The arm links the lamp's reflector to its right leg and sets the tilt. Datum: the reflector's axis and the inside of its floor; x right, y up, z to the mouth.

- Bowl wall: an M6 screw at (175.1, -110, 189.3) on the outer face, square to the wall, which leans out 22.6° from the axis.
- Bowl's back, at z = -1.5: an M5 screw at (74.5, -46.8).
- Leg: an M6 pivot along x at y = -102, z = 170. The leg's inner face is at x = 207, with a 1.6 mm washer before it. Beyond 61 mm from the pivot, stay inside x = 194.
- An M6 carriage bolt with a 6 mm square neck sits in the leg, 44 mm from the pivot. With the head level it lies 24° behind straight down. It clamps with 800 N and must stop the tilt at 40° down and 90° up.

Torque: 10.7 Nm. Dry rooms; 1,000 a year.

Three faces at three angles suit one folded plate: a web on the bowl's wall, a foot on its back and an ear beside the leg. It is aluminium 5052, 4 mm thick, laser cut and folded twice with a 6 mm inside radius, 1.5 times the sheet.

The two bowl screws are 201 mm apart seen along the pivot, so 10.7 Nm becomes a pair of 53 N forces instead of a twist at one hole in a thin wall. The foot strip is 30 mm wide. Its M5 hole is 6.6 mm, to take up the scatter of the bend.

The ear has a 55 mm radius about the pivot, within the room allowed. Its slot, 6.6 mm wide on a 44 mm radius, guides the bolt's square neck and keeps it from turning. The slot allows 130° of travel, its ends are the stops, and 7.7 mm of metal remains outside it.

CAD program (CadQuery, mm):

```python
"""Right arm, about the bowl wall's screw: z = 0 lies on the wall, z points outward and x runs along the ear's fold.

BOX is the lamp's base, which stands between the legs.
"""

from math import acos, asin, atan2, cos, degrees, hypot, radians, sin, sqrt, tan
import cadquery as cq

T = 1.5  # the reflector's aluminium sheet
SIDES = (-1, 1)
CLEAR = {4: 4.5, 5: 5.5, 6: 6.6}  # clearance drills
BOX_W = 330
BOX_D = 280
FOOT_H = 3
BOX = cq.Location((0, 0, FOOT_H))
TILT = 39  # above the level
TILT_DOWN, TILT_UP = -40, 90
NECK, WAIST, MOUTH = (107, 17), (205, 190), (240, 293)
RIPPLE_H = 0.3
SCREW_DROP, SCREWS_AT = 109, (95, 354)
HEAD = (BOX * cq.Location((0, *SCREWS_AT)) * cq.Location((0, 0, 0), (1, 0, 0), 90 - TILT)
        * cq.Location((0, SCREW_DROP, -WAIST[1])))
BOWL = cq.Edge.makeThreePointArc(*[cq.Vector(r, 0, z) for r, z in (NECK, WAIST, MOUTH)])
SCREW_CLOCK = -degrees(asin(SCREW_DROP / WAIST[0]))
SCREW_PLANE = cq.Plane.XY().rotated((0, 0, SCREW_CLOCK))
WALL_POINT = SCREW_PLANE.toWorldCoords((WAIST[0], 0, WAIST[1]))
WALL_NORMAL = (WALL_POINT - SCREW_PLANE.toWorldCoords(BOWL.arcCenter())).normalized()
WALL_T = T + 1.5 * RIPPLE_H  # over the ripples
WALLS = [cq.Plane((s * WALL_POINT.x, WALL_POINT.y, WALL_POINT.z), (0, -s * WALL_NORMAL.z, s * WALL_NORMAL.y),
                  (s * WALL_NORMAL.x, WALL_NORMAL.y, WALL_NORMAL.z)) for s in SIDES]  # z outward
TUBE_D = 16
TUBE_WALL = 1.5
FLAT_T = 2 * TUBE_WALL  # the ends of the leg's tube are pressed right shut and cut square
SPACER_L = TUBE_D - FLAT_T
JOGGLE = TUBE_D + SPACER_L
LEG_OUT = TUBE_D + JOGGLE  # from the box's side to the leg's outer face
ARM_T, ARM_BEND_R, ARM_CORNER, ARM_FOOT_W = 4, 6, 10, 30
ARM_WAIST, ARM_SCREW_R, ARM_TOE = 105, 88, 20  # the waist leaves a finger's room at the frame
EAR_R, PIVOT_ON_EAR = 55, (20, 15)  # back from the bowl screw, and out from the fold
BOLT_D = 6
BOLT_HOLE = 6.2
WASHER_T = 1.6
STOP_R, SLOT_W = 44, 6.6  # the square neck of an M6 DIN 603 bolt slides in the slot and cannot turn
EAR_OUT = LEG_OUT - FLAT_T - WASHER_T  # from the box's side to the ear's outer face
EAR_BEND, FOOT_BEND = 180 - degrees(acos(WALL_NORMAL.x)), degrees(acos(-WALL_NORMAL.z))
FOOT_TURN = -degrees((-WALLS[1].xDir).getAngle(cq.Vector(0, 0, 1) - WALL_NORMAL * WALL_NORMAL.z))  # the web runs straight down the wall
WEB_AT = WALL_POINT + WALL_NORMAL * WALL_T
BEND_OUT_R, FOOT_SETBACK = ARM_BEND_R + ARM_T, ARM_BEND_R * tan(radians(FOOT_BEND / 2))
EAR_FOLD = (BOX_W / 2 + EAR_OUT - WEB_AT.x - BEND_OUT_R * (1 + WALL_NORMAL.x)) / sin(radians(EAR_BEND))  # from the bowl screw
FOOT_FOLD = (WEB_AT.z + T) / sin(radians(FOOT_BEND)) - FOOT_SETBACK
FOOT_HOLE = hypot(WEB_AT.x, WEB_AT.y) - (WEB_AT.z + T) / tan(radians(FOOT_BEND)) - FOOT_SETBACK - ARM_SCREW_R
EAR_SPAN = [PIVOT_ON_EAR[0] + s * sqrt(EAR_R ** 2 - PIVOT_ON_EAR[1] ** 2) for s in SIDES]
EAR = (cq.Location((0, EAR_FOLD, BEND_OUT_R)) * cq.Location((0, 0, 0), (1, 0, 0), EAR_BEND)
       * cq.Location((0, 0, -BEND_OUT_R)))
FOOT_ROOT = cq.Location((0, 0, 0), (0, 0, 1), FOOT_TURN) * cq.Location((FOOT_FOLD, 0, 0))
FOOT = (FOOT_ROOT * cq.Location((0, 0, -ARM_BEND_R)) * cq.Location((0, 0, 0), (0, 1, 0), FOOT_BEND)
        * cq.Location((0, 0, ARM_BEND_R)))
ARMS = [HEAD * cq.Location(wall) * cq.Location((0, 0, WALL_T)) for wall in WALLS]
FRONT_SCREW = (28, 37)
REAR_SCREW = (BOX_D - FRONT_SCREW[0], FRONT_SCREW[1])
PIVOT = (BOX.inverse * ARMS[1] * EAR * cq.Location((*PIVOT_ON_EAR, 0))).toTuple()[0][1:]
LEG_ANGLE = degrees(atan2(PIVOT[1] - REAR_SCREW[1], PIVOT[0] - REAR_SCREW[0]))
LEG_ON_EAR = 180 + degrees(atan2(-WALL_NORMAL.z, -WALL_NORMAL.y)) - LEG_ANGLE  # with the head level


def arm_web():
    """About the bowl screw, with x along the ear's fold."""
    half = ARM_FOOT_W / 2
    turned = cq.Plane.XY().rotated((0, 0, FOOT_TURN))
    strip = [turned.toWorldCoords(p).toTuple()[:2]
             for p in ((-half, -half), (FOOT_FOLD, -half), (FOOT_FOLD, half), (ARM_WAIST, half))]
    first, last = [cq.selectors.NearestToPointSelector((*corner, ARM_T / 2)) for corner in (strip[0], strip[-1])]
    return (
        cq.Workplane("XY")
        .polyline(strip + [(x, EAR_FOLD) for x in reversed(EAR_SPAN)]).close()
        .moveTo(0, 0).circle(CLEAR[BOLT_D] / 2)
        .extrude(ARM_T)
        .edges(first + last).fillet(ARM_CORNER)
    )


def arm_ear():
    """From its fold; the slot's square ends stop the tilt."""
    inner = STOP_R - SLOT_W / 2
    outer = inner + SLOT_W
    neck = degrees(asin(BOLT_D / 2 / inner))
    start, end = LEG_ON_EAR - TILT_UP - neck, LEG_ON_EAR - TILT_DOWN + neck
    middle = (start + end) / 2

    def about_pivot(r, angle):
        return PIVOT_ON_EAR[0] + r * cos(radians(angle)), PIVOT_ON_EAR[1] + r * sin(radians(angle))

    return (
        cq.Workplane("XY")
        .moveTo(EAR_SPAN[1], 0)
        .threePointArc(about_pivot(EAR_R, 90), (EAR_SPAN[0], 0))
        .close()
        .moveTo(*PIVOT_ON_EAR).circle(BOLT_HOLE / 2)
        .moveTo(*about_pivot(inner, start))
        .lineTo(*about_pivot(outer, start))
        .threePointArc(about_pivot(outer, middle), about_pivot(outer, end))
        .lineTo(*about_pivot(inner, end))
        .threePointArc(about_pivot(inner, middle), about_pivot(inner, start))
        .close()
        .extrude(ARM_T)
    )


def arm_foot():
    length = FOOT_HOLE + ARM_TOE
    return (
        cq.Workplane("XY")
        .moveTo(length / 2, 0).rect(length, ARM_FOOT_W)
        .moveTo(FOOT_HOLE, 0).circle(CLEAR[6] / 2)  # wide, for the scatter of the bend
        .extrude(ARM_T)
        .edges("|Z and >X").fillet(ARM_CORNER / 2)
    )


web, ear, foot = arm_web(), arm_ear(), arm_foot()
ear_bend = (
    cq.Workplane("XZ", origin=(0, EAR_FOLD, 0))
    .moveTo(PIVOT_ON_EAR[0], ARM_T / 2).rect(EAR_SPAN[1] - EAR_SPAN[0], ARM_T)
    .revolve(EAR_BEND, (0, BEND_OUT_R), (1, BEND_OUT_R))
)
foot_bend = (
    cq.Workplane("YZ")
    .moveTo(0, ARM_T / 2).rect(ARM_FOOT_W, ARM_T)
    .revolve(FOOT_BEND, (0, -ARM_BEND_R), (1, -ARM_BEND_R))
)
arm = (
    web
    .union(ear_bend)
    .union(foot_bend.val().moved(FOOT_ROOT))
    .union(ear.val().moved(EAR))
    .union(foot.val().moved(FOOT))
)

result = arm
```
